This shaft joins a moulded plastic wheel to the last gear of its drive in a small floor robot, which takes two; 200,000 are needed a year. Measured along the shaft from the wheel's clamped face, the wheel fills 0 to 9.5 mm, two ball bearings of 5 mm bore lie at 9.5 to 14.5 and 19 to 24, and a nylon gear with a 4.54 mm bore fills 24 to 31.4. The gear's 20° teeth have a pitch circle of 24 mm and mesh around 29.3 mm. The wheel has a hexagon recess 8.05 mm across flats and 2.5 mm deep on the side away from the bearings. The shaft is pushed in from the wheel's side through the first bearing; the second bearing and then the gear are pressed on from the other end. It must carry 0.6 N m in a stall and the robot's whole 25 N on the middle of the tyre, at 6.5 mm.

Torque enters a soft plastic wheel, so the shaft has a hexagon head 8 mm across flats and 3 mm thick, which drives the wheel and also clamps it. A head on a slim shank is a natural job for cold heading: the steel is upset, not cut away, and the hexagon is trimmed in the same run.

The shank is ground to 5.005 mm for a light press in the bearings. From 23.7 mm on it steps down to 4.6 mm. A smooth press fit in nylon creeps loose and can't be trusted with 0.6 N m, so that end has a straight knurl from 24.5 to 31 mm, rolled up to 4.75 mm, which still passes through the 5 mm bores. Its 30 ridges stand 0.075 mm above the 4.6 mm left between them, and bite into the gear's bore. In a stall they press on the nylon with 600 / 2.34 / (30 × 0.075 × 6.5) = 18 MPa, less than half of the 40 MPa or so at which moist nylon yields.

The stall torque gives 600 / 19.1 = 31 MPa of shear in the 4.6 mm end. The robot's weight acts 5.5 mm from the first bearing's middle and gives 138 / 12.3 = 11 MPa of bending. In a stall the gear's teeth push harder, with 600 / 12 / cos 20° = 53 N at 7.8 mm from the second bearing's middle, which gives 415 / 12.3 = 34 MPa. Mild steel carries all of this easily. The tip is chamfered by 0.3 mm to lead into the bearings.

CAD program (CadQuery, mm):

```python
"""Axle. z = 0 is the wheel's clamped face; the shank runs down from it to z = -31.4, and the head stands above."""

import math
import cadquery as cq

AXLE_D, AXLE_SEAT, AXLE_LENGTH, AXLE_HEAD = 5.005, 23.7, 31.4, 3  # ground to 5 k5 for the bearings
AXLE_END_D = 4.6  # its knurl passes through them
KNURL_D, KNURL_RIDGES, KNURL_SPAN = 4.75, 30, (24.5, 31)  # straight and rolled, to grip the gear


def stepped_shank(d, seat, end_d, length):
    """(radius, z) from the tip of the thinner end, which carries the knurl, up to the head."""
    return [(0, -length), (end_d / 2 - 0.3, -length), (end_d / 2, 0.3 - length), (end_d / 2, -seat), (d / 2, 0.3 - seat), (d / 2, 0)]


def knurl(d, count):
    """A star of 90 degree ridges, d across their crests; its hollows lie inside the shank."""
    half = math.pi / count
    radii = d / 2, d / 2 / (math.cos(half) + math.sin(half))
    return [(radii[k % 2] * math.cos(k * half), radii[k % 2] * math.sin(k * half)) for k in range(2 * count)]


head = cq.Workplane("XY").polygon(6, 8 / math.cos(math.pi / 6)).extrude(AXLE_HEAD)

shank = (
    cq.Workplane("YZ")
    .polyline(stepped_shank(AXLE_D, AXLE_SEAT, AXLE_END_D, AXLE_LENGTH) + [(0, 0)])
    .close()
    .revolve(360, (0, 0, 0), (0, 1, 0))
)

ridges = (
    cq.Workplane("XY", origin=(0, 0, -KNURL_SPAN[1]))
    .polyline(knurl(KNURL_D, KNURL_RIDGES))
    .close()
    .extrude(KNURL_SPAN[1] - KNURL_SPAN[0])
)

result = head.union(shank).union(ridges)
```
